- Splash hood over the elbow motor of a robot arm. 400 a year.
- Datum: motor axis and seam plane; x forward, z up, height away from the seam.
- It goes over a spigot 14 mm high, with these corner centres and radii (x, z, r): (90, −50, 5.2), (84, 52, 5.2), (22, 88, 7.2), (−20, 78, 7.2), (−62, 45, 7.2), (−54, −46, 9.2). Four M5 threads lie in its sides, 7 mm from the seam, and start on its surface at (x, z) = (89.6, 46.2), (71.5, 65.8), (−66.2, −1.0) and (−10.8, −55.2).
- Motor: 80 mm square, up to 61 mm high.
- Two motor leads and two 4 mm air tubes enter through the upper side, 27 mm from the seam; the plugs are 18 mm across.
- Both tubes leave through the end at (33, 38) and (33, 4), by M5 fittings that need 17.3 mm inside.
- Coolant, chips, knocks.

The deep six-sided shape with a closed end suits a casting, and at this volume that means sand. A356 with 4 mm walls stands knocks, and 1.5° of draft lets the pattern out.

Only the motor needs the full height. So the hood rises 43 mm over the whole outline and then continues as a smaller tower to 86 mm. That height is the motor's 61, almost 4 mm of air, the fittings and the 4 mm roof.

The rim is milled inside to follow the spigot with 0.2 mm of play. It overlaps by 14 mm, but the motor axis is horizontal, so splash can run in along the gap without climbing. Liquid gasket round the spigot must seal it on assembly. Screws go through the side of the skirt, where the spigot backs them. Each has an 11 mm spot face, because a drafted cast wall gives a head no flat seat.

A 22 mm hole lets the 18 mm plugs through and then takes a slit grommet. The two M5 air threads are cut straight into the roof.

The part in build123d (millimetres):

```python
"""Elbow hood. The motor axis is y and the seam lies at y = 88, so a height from the seam is y - 88."""

import math
from functools import cache
from build123d import *

X, Y, Z = Vector(1, 0, 0), Vector(0, 1, 0), Vector(0, 0, 1)
DRAFT, STOCK, HOOD_WALL = 1.5, 3, 4
LIP, LIP_INSET, LIP_PLAY = 14, 4.8, 0.2  # spigot that carries a motor hood
SPOT_D, SPOT_DEPTH = 11, 1.5  # spot faces under the screws of a motor hood
PITCH = {3: 0.5, 4: 0.7, 5: 0.8, 6: 1, 8: 1.25, 10: 1.5, 12: 1.5, 16: 1.5, 32: 1.5}
CLEAR = {3: 3.4, 4: 4.5, 5: 5.5, 6: 6.6, 8: 9, 10: 11, 16: 18}
HOOD_HOLE = 22
ELBOW_SEAM, ELBOW_STEP, ELBOW_END = 88, 131, 174
ELBOW_MOUTH = [(90, -50, 10), (84, 52, 10), (22, 88, 12), (-20, 78, 12), (-62, 45, 12), (-54, -46, 14)]
ELBOW_TOWER = [(38, -39, 10), (36, 68, 10), (-16, 68, 14), (-52, 40, 14), (-46, -35, 14)]
AIR_OUTLETS = [(33, 38), (33, 4)]


def at(x, y, z, way=Z):
    """A place whose own z points along way."""
    return Location(Plane((x, y, z), x_dir=Y if abs(way.X) > 0.9 else X, z_dir=way))


def lift(places, by):
    return [place * Pos(0, 0, by) for place in places]


def oblong(width, height, r, x=0, y=0):
    return [(x + u * (width / 2 - r), y + v * (height / 2 - r), r) for u, v in ((1, -1), (1, 1), (-1, 1), (-1, -1))]


def between(x0, x1, y0, y1, r):
    return oblong(x1 - x0, y1 - y0, r, (x0 + x1) / 2, (y0 + y1) / 2)


def grown(corners, by):
    return [(x, y, r + by) for x, y, r in corners]


def lean(length, angle=DRAFT):
    return abs(length) * math.tan(math.radians(angle))


def polar(r, angle):
    return Vector(r * math.cos(angle), r * math.sin(angle))


def arcs_of(corners):
    """Start, middle and end of each corner's arc; straight tangents run between them."""
    normals = [math.atan2(b[1] - a[1], b[0] - a[0]) - math.acos((a[2] - b[2]) / math.dist(a[:2], b[:2])) for a, b in zip(corners, corners[1:] + corners[:1])]
    arcs = []
    for k, (x, y, r) in enumerate(corners):
        sweep = (normals[k] - normals[k - 1]) % math.copysign(math.tau, r)
        arcs.append([Vector(x, y) + polar(r, normals[k - 1] + sweep * t) for t in (0, 0.5, 1)])
    return arcs


def outline(corners):
    if len(corners) == 1:
        return Wire.make_circle(corners[0][2], Plane((*corners[0][:2], 0)))
    arcs = arcs_of(corners)
    return Wire([edge for a, b in zip(arcs, arcs[1:] + arcs[:1]) for edge in (Edge.make_three_point_arc(*a), Edge.make_line(a[2], b[0]))])


def section(axis, station, corners):
    """An outline across an axis: in y, z for "x"; in x, z for "y"; in x, y for "z"."""
    return {"x": Plane.YZ.offset(station), "y": Plane.XZ.offset(-station), "z": Plane.XY.offset(station)}[axis] * outline(corners)


def prism(axis, corners, start, end):
    return Solid.extrude(Face(section(axis, start, corners)), {"x": X, "y": Y, "z": Z}[axis] * (end - start))


def drafted(axis, corners, start, end, edge=0, draft=DRAFT):
    """A body that narrows from start to end, where its edge is rounded."""
    with BuildPart() as body:
        add(Solid.make_loft([section(axis, start, corners), section(axis, end, grown(corners, -lean(end - start, draft)))], ruled=True))
        if edge:
            fillet([e for e in body.edges() if abs(tuple(e @ 0.5)["xyz".index(axis)] - end) < 1e-4], edge)
    return body.part


def core_print(axis, mouth, rim, way):
    """The foot of a hood's core, beyond the rim as cast."""
    return drafted(axis, mouth, rim, rim - way * 25, draft=5)


def rim_stock(mouth, seam):
    """Metal that a hood's core leaves inside the rim, to be milled."""
    return prism("y", grown(mouth, 2), seam - STOCK + 0.5, seam + LIP) - drafted("y", grown(mouth, -LIP_INSET - 1.4), seam - STOCK, seam + LIP + 1)


def facet(axis, corners, seam, side, share, along, way=1):
    """A place on one flat of a drafted outline, so far along from its seam; the outline narrows toward way."""
    arcs, plane, pull = arcs_of(corners), {"x": Plane.YZ, "y": Plane.XZ}[axis], {"x": X, "y": Y}[axis]
    a, b = (plane.from_local_coords(p) for p in (arcs[side][2], arcs[(side + 1) % len(arcs)][0]))
    out = (b - a).normalized().cross(plane.z_dir)
    spot = a + (b - a) * share + pull * (seam + way * along) - out * along * lean(1)
    return Location(Plane(spot, x_dir=b - a, z_dir=out + pull * way * lean(1)))


def rod(d, z0, z1):
    return Solid.make_cylinder(d / 2, z1 - z0, Plane((0, 0, z0)))


def remove(shape, places=(Location(),)):
    add([place * shape for place in places], mode=Mode.SUBTRACT)


def note(part, kind, places, **sizes):
    part.cuts = [*getattr(part, "cuts", []), dict(kind=kind, places=places, **sizes)]


def machined(part):
    part.part.cuts = part.cuts
    return part.part


def face_off(part, place, x0, x1, y0, y1, stock=STOCK, cutter=50):
    """A flat: all that stands over the place within the rectangle is taken off."""
    remove(prism("z", between(x0, x1, y0, y1, cutter / 2), 0, stock + 1), [place])
    note(part, "face", [place], box=(x0, x1, y0, y1), stock=stock, cutter=cutter)


def socket(part, place, corners, depth):
    """The inside of a hood's rim, milled to its spigot."""
    remove(prism("z", corners, -depth, 1), [place])
    note(part, "socket", [place], corners=corners, depth=depth)


def reamer_drill(d):
    return round(d - (0.2 if d <= 13 else 0.5), 1)


def drill(part, places, d, depth, reamed=False):
    remove(rod(d, -depth, 1) + rod(reamer_drill(d), -depth - 1, 0) if reamed else rod(d, -depth, 1), places)
    note(part, "ream" if reamed else "drill", places, d=d, depth=depth)


def counterbore(part, seats, d, high):
    """A flat seat for a head at each place, open so high above it."""
    remove(rod(d, 0, high + 1), seats)
    note(part, "counterbore", lift(seats, high), d=d, depth=high)


def tap(part, places, d, depth, through=False):
    """A metric thread; in a blind hole the core drill goes three pitches deeper."""
    depth, core = depth + 2 * PITCH[d] * through, round(d - PITCH[d] + 0.01, 1)
    remove(rod(d, -depth, 1) + rod(core, -depth - 3 * PITCH[d], 0), places)
    note(part, "tap", places, d=d, depth=depth, core=core)


ELBOW_SCREWS = [facet("y", ELBOW_MOUTH, ELBOW_SEAM, side, share, LIP / 2) for side, share in ((0, 0.94), (1, 0.25), (4, 0.5), (5, 0.3))]
ELBOW_GROMMET = facet("y", ELBOW_MOUTH, ELBOW_SEAM, 2, 0.35, 27)


def blend(body, radius, where=lambda p: True):
    """Fillets the inside corners of a casting."""
    normals, solid = {}, body.solid()
    for face in body.faces():
        for edge in face.edges():
            normals.setdefault(edge, []).append(face.normal_at(edge @ 0.5))
    fillet([edge for edge, n in normals.items() if where(edge @ 0.5) and (n[0] - n[-1]).length > 0.2 and solid.is_inside(edge @ 0.5 + (n[0] - n[-1]) * 0.1)], radius)


def cast(casting):
    body, *cores = casting
    add(body)
    for core in cores:
        remove(core)


@cache
def elbow_hood_casting():
    with BuildPart() as body:
        add(drafted("y", grown(ELBOW_MOUTH, lean(STOCK)), ELBOW_SEAM - STOCK, ELBOW_STEP, 5))
        add(drafted("y", ELBOW_TOWER, ELBOW_STEP - 1, ELBOW_END, 7))
        blend(body, 3)
    with BuildPart() as core:
        mouth = grown(ELBOW_MOUTH, lean(STOCK) - HOOD_WALL)
        add(drafted("y", mouth, ELBOW_SEAM - STOCK, ELBOW_STEP - HOOD_WALL, 2) + core_print("y", mouth, ELBOW_SEAM - STOCK, 1))
        add(drafted("y", grown(ELBOW_TOWER, lean(5) - HOOD_WALL), ELBOW_STEP - 6, ELBOW_END - HOOD_WALL, 3))
        remove(rim_stock(ELBOW_MOUTH, ELBOW_SEAM))
    return [body.part, core.part]


@cache
def make_elbow_hood():
    with BuildPart() as cover:
        cast(elbow_hood_casting())
        face_off(cover, at(0, ELBOW_SEAM, 0, -Y), -105, 130, -75, 115)
        socket(cover, at(0, ELBOW_SEAM, 0, -Y), grown(ELBOW_MOUTH, LIP_PLAY - LIP_INSET), LIP + 1)
        counterbore(cover, lift(ELBOW_SCREWS, -SPOT_DEPTH), SPOT_D, SPOT_DEPTH)
        drill(cover, ELBOW_SCREWS, CLEAR[5], HOOD_WALL + 1)
        drill(cover, [ELBOW_GROMMET], HOOD_HOLE, HOOD_WALL + 1)
        tap(cover, [at(x, ELBOW_END, z, Y) for x, z in AIR_OUTLETS], 5, HOOD_WALL, through=True)
    return machined(cover)


result = make_elbow_hood()
```
